We need a housing between the motor and barrel of an electric screw leg. It holds the screw's thrust bearings, which see 49.5 kN either way.

Heights are from the motor's top face. The motor has a 200 mm register bore and six M10 bolts on a 222 mm circle; its windings reach 18 mm up, 186 mm across. The barrel's flange sits at 100 mm: 268 mm across, 166 mm bore, same bolt circle. Two 40x90x25.25 tapered bearings meet at 72.25 mm. Below them a 58 mm locknut reaches down to 40 mm, and the 38 mm shaft needs a 38x72x10 seal. A cap presses on the upper cup and has four M8 threads on a 126 mm circle.

A cable clamp with a 30 x 70 mm foot and one M8 screw stands 25 mm up, 120 mm from the axis, midway between two motor bolts; the cap's threads start 45 degrees from it. Grease must be renewable without reaching the motor. Build 60 a year.

Everything that must be concentric is round, so this is a turned piece. 6061-T6 is strong enough: when the leg pushes, the lower cup presses on its shoulder with 49,500 / 2,290 mm² = 22 MPa.

The 90 mm bearing bore is open at the top and ends on that shoulder at 47 mm. Under it a 72 mm bore clears the locknut, and the shaft seal sits at 22 to 32 mm. The recess below is 190 mm wide and 22 mm deep, 4 mm above the windings. When the leg pulls, the force goes into the cap, whose four screws come up from counterbores in this recess.

Spigots 5 mm high centre the motor and the barrel. The body is 246 mm across, widening to 268 mm at the barrel.

One M10x1 port feeds grease between the cups. Another drains the space above the seal, so old grease has a way out other than the motor. A shallow flat carries the cable clamp.

CAD program (build123d, mm):

```python
"""Bearing housing. Old grease leaves the upper thrust bearing through the cap, and the lower one through a relief valve, which keeps the pressure off the motor's seal."""

import math
from collections import namedtuple
from build123d import *

BREAK, REGISTER = 0.5, 0.15  # lead-in on turned edges; play of the large spigots
PITCH = {3: 0.5, 4: 0.7, 5: 0.8, 6: 1, 8: 1.25, 10: 1.5, 12: 1.75, 16: 2, 20: 2.5, 24: 3}
CLEAR = {3: 3.2, 4: 4.5, 5: 5.5, 6: 6.6, 8: 9, 10: 11, 12: 13.5, 16: 17.5, 20: 22, 24: 28}


def polar(r, angle):
    return (r * math.cos(math.radians(angle)), r * math.sin(math.radians(angle)))


def circle_of(d, count, start=0):
    return [polar(d / 2, start + 360 * k / count) for k in range(count)]


Taper = namedtuple("Taper", "name bore outer width cone cup big small")
THRUST = Taper("31308", 40, 90, 25.25, 23, 17, 83, 68)
BEARING_HOUSING_Z = 540
FLANGE_Z = 640
MOTOR_D = 246
SPIGOT_H = 5
FLANGE_D = 268
MOTOR_BOLTS = circle_of(222, 6, 30)
STATOR_D = 200
THRUST_Z, THRUST_LIP, WINDING_ROOM = 587, 72, 22
THRUST_MID = THRUST_Z + THRUST.width  # the two cones meet here, between the screw's collar and the locknut
MOTOR_SEAL_SEAT = 72
MOTOR_SEAL_W = 10
CAP_SCREWS = circle_of(126, 4, 45)
CAP_SCREW_Z = 569.5
CAP_COUNTERBORE = 15
FEED_TURN, DRAIN_TURN, DRAIN_Z, THRUST_PORT = 120, 180, 578, 10  # grease goes in between the thrust cups, and out above the motor's seal; M10 x 1
BARREL_BORE = 166
CLAMP_Z = 565
CLAMP_FLAT = 120
CLAMP_SEAT = 32
UP = (Align.CENTER, Align.CENTER, Align.MIN)


class Drilled(BasePartObject):
    """A plain hole, from the face down."""

    def __init__(self, d, depth):
        super().__init__(Solid.make_cylinder(d / 2, depth, Plane.XY.offset(-depth)), mode=Mode.SUBTRACT)


class Tapped(BasePartObject):
    """A thread at its major diameter; the core hole runs on for two pitches, or to its own depth."""

    def __init__(self, d, depth, pitch=None, core_depth=None, core=None):
        pitch = pitch or PITCH[d]
        deep = core_depth or depth + 2 * pitch
        thread = Solid.make_cylinder(d / 2, depth, Plane.XY.offset(-depth))
        super().__init__(thread + Solid.make_cylinder((core or round(d - pitch + 0.01, 1)) / 2, deep, Plane.XY.offset(-deep)), mode=Mode.SUBTRACT)


def top(z):
    """A face that looks up."""
    return Pos(0, 0, z)


def under(z):
    """A face that looks down; x and y stay as they are in a symmetric pattern."""
    return Pos(0, 0, z) * Rot(180, 0, 0)


def side(x, y=0, z=0):
    """A face that looks along +x."""
    return Pos(x, y, z) * Rot(0, 90, 0)


def pattern(face, points):
    return [face * Pos(*p) for p in points]


def section(*corners, edge=BREAK):
    """Half the section of a round piece, from (diameter, z) taken anticlockwise. Outside corners get a chamfer: a third number is its size."""
    points = [Vector(c[0] / 2, c[1]) for c in corners]
    outline = []
    for k, p in enumerate(points):
        back, on = (points[k - 1] - p).normalized(), (points[(k + 1) % len(points)] - p).normalized()
        size = corners[k][2] if len(corners[k]) > 2 else edge
        square = on.cross(back).Z > 0.999 and p.X > 0
        outline += [p + back * size, p + on * size] if square and size else [p]
    with BuildSketch(Plane.XZ) as half:
        Polygon(*outline, align=None)
    return half.sketch


THRUST_FEED = Rot(0, 0, FEED_TURN) * side(FLANGE_D / 2, 0, THRUST_MID - BEARING_HOUSING_Z)
THRUST_DRAIN = Rot(0, 0, DRAIN_TURN) * side(MOTOR_D / 2, 0, DRAIN_Z - BEARING_HOUSING_Z)

length, seat, screws = (z - BEARING_HOUSING_Z for z in (FLANGE_Z, THRUST_Z, CAP_SCREW_Z))
spigot, room, step, seal = STATOR_D - REGISTER, 190, 50, WINDING_ROOM + MOTOR_SEAL_W
with BuildPart() as housing:
    revolve(section((room, -SPIGOT_H), (spigot, -SPIGOT_H), (spigot, 0), (MOTOR_D, 0), (MOTOR_D, step), (FLANGE_D, step, 3), (FLANGE_D, length), (BARREL_BORE - REGISTER, length),
                    (BARREL_BORE - REGISTER, length + SPIGOT_H), (THRUST.outer, length + SPIGOT_H), (THRUST.outer, seat), (THRUST_LIP, seat),
                    (THRUST_LIP, seal + 4), (66, seal + 4), (66, seal), (MOTOR_SEAL_SEAT, seal), (MOTOR_SEAL_SEAT, WINDING_ROOM), (room, WINDING_ROOM)), Axis.Z)
    with Locations(*pattern(top(length), MOTOR_BOLTS)):
        Drilled(CLEAR[10], length)
    with Locations(*pattern(under(WINDING_ROOM), CAP_SCREWS)):
        Drilled(CLEAR[8], length)
        Drilled(CAP_COUNTERBORE, screws - WINDING_ROOM)
    with Locations(side(CLAMP_FLAT, 0, CLAMP_Z - BEARING_HOUSING_Z)):
        Box(CLAMP_SEAT, 80, 10, align=UP, mode=Mode.SUBTRACT)
        Tapped(8, 16)
    for port, wall in ((THRUST_FEED, FLANGE_D - THRUST.outer), (THRUST_DRAIN, MOTOR_D - THRUST_LIP)):
        with Locations(port):
            Tapped(THRUST_PORT, 8, 1, core_depth=wall / 2 + 4)

result = housing.part
```
